A drone's tilting spray lance is a 12 mm steel pipe dressed in plastic covers, and this is the first cover, next to the pivot. With distances along the pipe from the pivot's axis, the hub's flat front is at 15.5 mm; the hub turns through 45° between two cheeks 32 mm apart whose ends are rounded to 20 mm about the pivot; and the next cover brings a spigot 28 mm in diameter and 8 mm long, whose shoulder stops at 82 mm. The covers warm up in the sun and grow more than the steel, so this one alone fixes them all lengthwise, against less than 5 N, while the others slide on the pipe; 50 are made a year.

One fixed point is wanted, and the best place is at the pivot end, so that all growth runs forward. The cradle's rear bore is 12.4 mm over a length of 16.5 mm and is glued to the pipe there. That is over 600 mm² of bond for less than 5 N.

The outside starts at 22 mm in diameter and stays under 27 mm as far as the cheeks reach, so it swings between them with over 2 mm each side. Only beyond their rounded ends does it swell to 40 mm.

Ahead of the bond the bore opens to 28.2 mm, which saves weight and takes the next cover's spigot with 0.1 mm all round for glue. A hollow round shape with an inner cone prints in PA12 in one piece, with walls of 4.4 mm along most of the barrel.

CAD program (CadQuery, mm):

```python
"""Lance cradle."""

import cadquery as cq

HUB_FLAT = 15.5
PIPE_D = 12
PIPE_PASS_R = PIPE_D / 2 + 0.2
CRADLE_END = 82

cradle = (
    cq.Workplane("XY")
    .polyline([(PIPE_PASS_R, HUB_FLAT), (11, HUB_FLAT), (14.5, 22), (19, 27), (20, 32), (20, 44), (18.5, 46), (18.5, CRADLE_END - 3), (17, CRADLE_END),
               (14.1, CRADLE_END), (14.1, 38), (PIPE_PASS_R, 32)])
    .close()
    .revolve(360, (0, 0, 0), (0, 1, 0))
)

result = cradle
```
